On a robot's arm, this part carries the tool head along. It joins rail blocks and ball nut inside the arm to the head outside. Heights are from the block tops, on the arm's centre line.

- Blocks: two, 52 mm wide and 57 mm long, centres 58 mm apart; M5 threads 26 mm apart lengthwise, 41 mm across.
- Ball nut: axis 14 mm up; body 24 mm diameter and 30 mm long; four M4 screws on a 34 mm circle, 30° off the cross line.
- Arm walls: reach 24 mm up and leave an opening 71.6 mm wide.
- Fixed cover: 72 mm wide, from 31 to 38 mm up, along the whole arm. At one end of travel a fixed lip under it, 28 mm wide and down to 29.5 mm, reaches 5 mm in. Touch neither.
- Head: 98 x 102 mm plate, 46 mm up, with M4 screws 43 mm either side lengthwise and 42 mm across, and two more in the row on the sensor flag's side, 10 and 31 mm from the middle, both away from the nut's flange.
- Sensor flag, on the nut's end face: two M3 screws, 27 mm to one side, 18.5 and 25 mm up.
- Thrust 268 N at peak, 800 mm/s.
- Buffers, 8 mm diameter, stop it at both ends of travel; they meet its end faces 24 mm either side, 3 mm up.
- Length up to 116 mm, which leaves a stroke of 500 mm and 9 mm of overtravel at each end.
- 100 a year.

The cover runs straight through this part, so it needs a closed tunnel 75 mm wide and 116 mm long. Cutting that from solid is awkward, while a hollow 6063 extrusion has it from the start. Only the block seat and its edge, the head's face and the two ends are then milled.

The tunnel clears the cover by 1.5 mm at the top and sides. Below it, a 64 mm wide neck passes between the arm's walls with nearly 4 mm on each side.

Eight M5 screws hold the blocks. Their heads sit deep inside, so 9.5 mm holes run down from the outer face for screw and key, and are used before the cover goes in. A lip on one side gives the blocks a straight edge to lie against.

The nut's bore is 24.5 mm, which lets the nut find the screw's line before its flange is tightened. The head's M4 threads lie in the two thick side legs, clear of the tunnel.

CAD program (build123d, mm):

```python
"""Y slider. z = 0 is the arm's mounting face, 32 mm under the block tops; x runs along the arm from the slider's middle, toward the ball nut's flange.

The X values belong to the slider of the robot's other screw axis, which shares these functions.
"""

import math
from types import SimpleNamespace
from build123d import *

PITCH = {2: 0.4, 3: 0.5, 4: 0.7, 5: 0.8, 6: 1.0}  # ISO 261 coarse
CLEARANCE = {2: 2.4, 3: 3.4, 4: 4.5, 5: 5.5, 6: 6.6}  # ISO 273 medium
COUNTERBORE = {3: 6.5, 4: 8, 5: 9.5, 6: 11}
LEAD_IN = 0.5
PLATE_T = 18
BLOCK_TOP = 24
BLOCK_L = 57
BLOCK_HOLES = 26
HOUSING_TOP = 66
NUT_FLOAT = 0.5  # the ball nut centres itself on its screw before its flange is tightened
CHANNEL_PLAY = 0.08
LIP_HALF = 14
LIP_T = 4.5
LIMIT_AFTER = 1  # a limit sensor trips so far past the end of the stroke
HOME_AFTER = 50
FLAG_L = 8
FLAG_TAIL = 16
FLAG_SCREW_Y, FLAG_SCREW_Z, FLAG_LIFT = 7, (29.5, 36), 7
XM = SimpleNamespace(
    name="X", length=659, half=60, height=71, sleeve=106, stroke=400, drawn=308, slider=120, slider_half=61, slider_top=82,
    floor=5, seat=14, rails=(-38, 38), rail_from=66, rail_length=570, block_screw=4, block_across=26, block_seat=45,
    axis=37, screw_d=16, lead=16, thread=582, journal=12, journal_l=31, drive_d=10, drive_l=15, far_journal=10,
    nut_d=32, nut_l=28, flange_d=53, flange_t=10, flange_flats=38, nut_circle=42, nut_turn=90,
    bearing=(12, 28, 8), far_bearing=(10, 26, 8), spacer_d=16, shoulder_d=24, lock_nut=(19, 8), retainer=(38, 38),  # 7001 and 6000
    housing=63, end_block=16, channel=30, chamber=36, window=(4, 40, 28), feet=(22, 50), foot_y=(-20, 20),
    overtravel=14, buffer=(10, 16), buffer_at=(24.5, 58), motor_turn=180, outlets=[(12, -20), (-12, -60)],
    motor=60, motor_l=70, motor_flange=6, pilot=50, motor_circle=70, motor_screw=4, shaft=(14, 30), coupling=(32, -2, 30), clamp_screw=3,
    sensor_y=23.5, sensor_z=5, wire_y=9, lead_clamps=range(130, 551, 140),
    cover_screws=(55, 651), cover_screw_y=18, cover_screw=10, crown=45, shoulder=52,
    ports=[(54.5, 5.5), (42, 65.5)], sleeve_screws=(22, 39),
    motor_plate=[(46, 8.5), (57.75, 16), (57.75, 45), (28, 68)])
YM = SimpleNamespace(  # the arm's cover screws go into the screw's two bearing blocks, which leave the slider a stroke of 500
    name="Y", length=736, half=45, height=70, sleeve=113, stroke=500, drawn=564, slider=116, slider_half=47, slider_top=78,
    floor=8, seat=8, rails=(0,), rail_from=68, rail_length=650, block_screw=5, block_across=41, block_seat=41,
    axis=46, screw_d=12, lead=20, thread=660, journal=8, journal_l=27, drive_d=6, drive_l=21, far_journal=8,
    nut_d=24, nut_l=30, flange_d=44, flange_t=8, flange_flats=28, nut_circle=34, nut_turn=0,
    bearing=(8, 22, 7), far_bearing=(8, 22, 7), spacer_d=12, shoulder_d=18, lock_nut=(14, 6.5), retainer=(38, 28),  # 708 and 608
    housing=64, end_block=14, channel=28.5, chamber=23, window=(4, 44, 16), feet=(22, 52), foot_y=(-8, 20),
    overtravel=9, buffer=(8, 12), buffer_at=(24, 35), motor_turn=90, outlets=[(0, -23), (0, -62)],
    motor=40, motor_l=72, motor_flange=5, pilot=30, motor_circle=46, motor_screw=3, shaft=(8, 25), coupling=(19, -1, 26), clamp_screw=2,
    sensor_y=-34, sensor_z=14, wire_y=-21.5, lead_clamps=range(110, 631, 130),
    cover_screws=(77, 727), cover_screw_y=10, cover_screw=8, crown=24, shoulder=52,
    ports=[(39.5, 5.5), (39.5, 49.5)], sleeve_screws=(19, 31),
    motor_plate=[(30, 12.5), (42.75, 14), (42.75, 36), (19, 67.5)])
for module in (XM, YM):  # where the slider's centre meets the buffers, and where the limit, home and limit sensors stand
    module.first = module.housing + module.buffer[1] + module.slider / 2
    module.last = module.first + module.stroke + 2 * module.overtravel
    braking = module.overtravel - LIMIT_AFTER
    near_limit = module.first + braking + module.slider / 2 - FLAG_TAIL
    module.sensors = (near_limit, near_limit + HOME_AFTER, module.last - braking + module.slider / 2 + FLAG_L)
    module.housing_half = module.channel - CHANNEL_PLAY / 2
    module.inward = -math.copysign(1, module.sensor_y)
X_SLIDER = [(14, 14), (20, 21), (20, 38), (55.5, 38), (55.5, 45), (45, 45), (45, 58), (61, 58), (61, 82)]
X_TUNNEL, X_TUNNEL_R = [(40, 62), (42, 64), (54.5, 64), (54.5, 74)], 4
Y_SLIDER = [(27, YM.seat + BLOCK_TOP), (32, 36), (32, 57), (47, 57), (47, 78)]
Y_TUNNEL = [(LIP_HALF + 2, HOUSING_TOP - LIP_T - 1), (LIP_HALF + 3.5, 62), (37.5, 62), (37.5, 66), (25.5, 71.5)]
X_REGISTER = [(21, 35), (21, 38), (20, 38), (20, 34)]  # on one side only: the slider's edge for the blocks of the master rail
Y_REGISTER = [(26, 29), (26, 36), (32, 36), (29, 29)]
X_REAR = 738  # the X body's motor end
ARM_LEFT, ARM_Z = -44, 247  # the Y body's motor end, and the arm's centre line
SLIDER_Y = X_REAR - XM.drawn
BACK_SCREWS = [(x, y) for x in (-43, 43) for y in (-42, 42)] + [(-31, -42), (-10, -42)]
RIGHT = (1, 0, 0)
FRONT = (0, -1, 0)
UP = (0, 0, 1)
ABOVE, BELOW = (Align.CENTER, Align.CENTER, Align.MIN), (Align.CENTER, Align.CENTER, Align.MAX)


def facing(way, points):
    """Places at the points whose z looks that way, out of the face."""
    return [Plane(origin=p, z_dir=way, x_dir=(0, 1, 0) if way[0] else (1, 0, 0)).location for p in points]


def both(half):
    """A section or hole pattern from its right half."""
    return list(half) + [(-y, z) for y, z in reversed(half)]


def outline(points):
    """A face within the corners, whichever way round they run."""
    area = sum(a[0] * b[1] - b[0] * a[1] for a, b in zip(points, points[1:] + points[:1]))
    return Face(Wire.make_polygon(points if area > 0 else points[::-1]))


def rod(d, start, end, mode=Mode.ADD):
    with Locations((0, 0, min(start, end))):
        Cylinder(d / 2, abs(end - start), align=ABOVE, mode=mode)


def bore(d, depth, lead_in=0.0):
    rod(d, -depth, 0, Mode.SUBTRACT)
    if lead_in:
        Cone(d / 2, d / 2 + lead_in, lead_in, align=BELOW, mode=Mode.SUBTRACT)


def tapped(m, depth):
    """A blind thread; the tap drill goes two pitches deeper."""
    bore(m, depth)
    bore(m - PITCH[m], depth + 2 * PITCH[m])


def counterbored(m, seat, depth):
    bore(CLEARANCE[m], depth)
    bore(COUNTERBORE[m], seat)


def corners_at(sketch, points):
    return [v for v in sketch.vertices() if any(math.dist((v.X, v.Y), p) < 0.01 for p in points)]


def nut_holes(m):
    turns = [math.radians(a + m.nut_turn) for a in (30, 150, 210, 330)]
    return [(m.nut_circle / 2 * math.cos(a), m.axis + m.nut_circle / 2 * math.sin(a)) for a in turns]


def block_centres(m):
    return [(side * (m.slider - BLOCK_L - 1) / 2, y) for y in m.rails for side in (-1, 1)]


def block_holes(m):
    return [(x + a * BLOCK_HOLES / 2, y + b * m.block_across / 2) for x, y in block_centres(m) for a in (-1, 1) for b in (-1, 1)]


def flag_holes(m):
    return [(m.sensor_y + FLAG_SCREW_Y, m.sensor_z + FLAG_LIFT + z) for z in FLAG_SCREW_Z]


def slider_section(m):
    """The slider wraps round the long cover, which runs through its tunnel."""
    outside, tunnel, register = (X_SLIDER, X_TUNNEL, X_REGISTER) if m is XM else (Y_SLIDER, Y_TUNNEL, Y_REGISTER)
    with BuildSketch() as section:
        add(outline(both(outside)))
        add(outline(register))
        add(outline(both(tunnel)), mode=Mode.SUBTRACT)
        if m is XM:
            fillet(corners_at(section, both(tunnel[-1:])), X_TUNNEL_R)
        with Locations((0, m.axis)):
            Circle(m.nut_d / 2 - 2, mode=Mode.SUBTRACT)
    return section.sketch


def slider_holes(m):
    end = m.slider / 2
    with Locations([(x, y, m.slider_top) for x, y in block_holes(m)]):  # the key goes in through the bridge
        counterbored(m.block_screw, m.slider_top - m.block_seat, m.slider_top - m.seat - BLOCK_TOP)
    with Locations(facing(RIGHT, [(end, 0, m.axis)])):
        bore(m.nut_d + NUT_FLOAT, m.nut_l + 1, LEAD_IN)
    with Locations(facing(RIGHT, [(end, y, z) for y, z in nut_holes(m)])):
        tapped(4, 9.2)
    with Locations(facing(RIGHT, [(end, y, z) for y, z in flag_holes(m)])):
        tapped(3, 6)


XM.frame = Plane(origin=(0, X_REAR, PLATE_T), x_dir=FRONT, z_dir=UP).location
YM.frame = Plane(origin=(ARM_LEFT, SLIDER_Y, ARM_Z), x_dir=RIGHT, z_dir=FRONT).location

section = slider_section(YM)
with BuildPart() as slider:
    extrude(Plane.YZ * section, YM.slider / 2, both=True)
    slider_holes(YM)
    with Locations([(x, y, YM.slider_top) for x, y in BACK_SCREWS]):
        tapped(4, 10)

result = slider.part
```
